On a camera arm's forearm stand two feet, each held down by three M6 screws from above. Each screw needs something to pull on inside the tube, and that is this part.

- The forearm is an aluminium box, 90 mm high outside, with 3 mm walls. The feet stand up to half a metre from its nearer open end, too far in to hold a nut by hand.
- The screw passes the upper wall and reaches 12 mm beyond its inner face.
- The screws' axes lie as close as 9 mm to the inside of a side wall.
- A foot tries to tip, which pulls on one screw with up to about 4 kN. The thin upper wall shouldn't take this alone.
- Tightening mustn't dent the tube.
- The lower wall may be drilled to suit, and the part is bonded into it with epoxy, which sets before the screws are drawn tight.
- 180 a year.

A nut that is set in the upper wall would leave the whole pull on 3 mm of aluminium. This one reaches through the tube. It goes in from below through a hole in the lower wall, and its 18 mm head stays outside. The head is round and gives a spanner no grip, so the epoxy must keep the nut from turning. Of 10 N m on the screw about half reaches the nut, which puts some 5 MPa of shear on the bond round the body, 3 mm deep. Epoxy bears that.

The body is 87 mm long, exactly the distance from the lower wall's outside to the upper wall's inside. So the screw clamps the upper wall on a solid post, and the head ties in the lower wall. The body is 14 mm across, which leaves 2 mm to the side wall.

The M6 thread is 16 mm deep, 4 mm more than the screw uses. Round it 126 mm² is left, or 32 MPa at 4 kN. The 3 mm head sees 30 MPa of shear at its root. The material is 7075-T6, for a strong thread at low weight. Being long and thin, the nut is tapped first and turned against the tailstock.

CAD program (CadQuery, mm):

```python
"""Sleeve nut. Goes in from the forearm's underside, and ties a stay's foot to both walls"""

import cadquery as cq

PITCH = {4: 0.7, 5: 0.8, 6: 1, 8: 1.25, 10: 1.5, 12: 1.75, 16: 2, 20: 2.5, 24: 3}
EDGE = 0.5
FORE_HIGH = 90
FORE_WALL = 3
SLEEVE_NUT_D, SLEEVE_NUT_HEAD = 14, (18, 3)


def tapped(body, d, depth):
    """A blind thread, with the core hole that runs on under it."""
    return (
        body.faces(">Z").workplane().hole(d, depth)
        .faces(">Z").workplane().hole(d - PITCH[d], depth + 2 * PITCH[d])
    )


(head, thick), top = SLEEVE_NUT_HEAD, FORE_HIGH - FORE_WALL
nut = (
    cq.Workplane("XY", origin=(0, 0, -thick))
    .circle(head / 2).extrude(thick)
    .edges("%CIRCLE").chamfer(EDGE)
    .faces(">Z").workplane()
    .circle(SLEEVE_NUT_D / 2).extrude(top)
    .faces(">Z").edges().chamfer(EDGE)
)

result = tapped(nut, 6, 16)
```
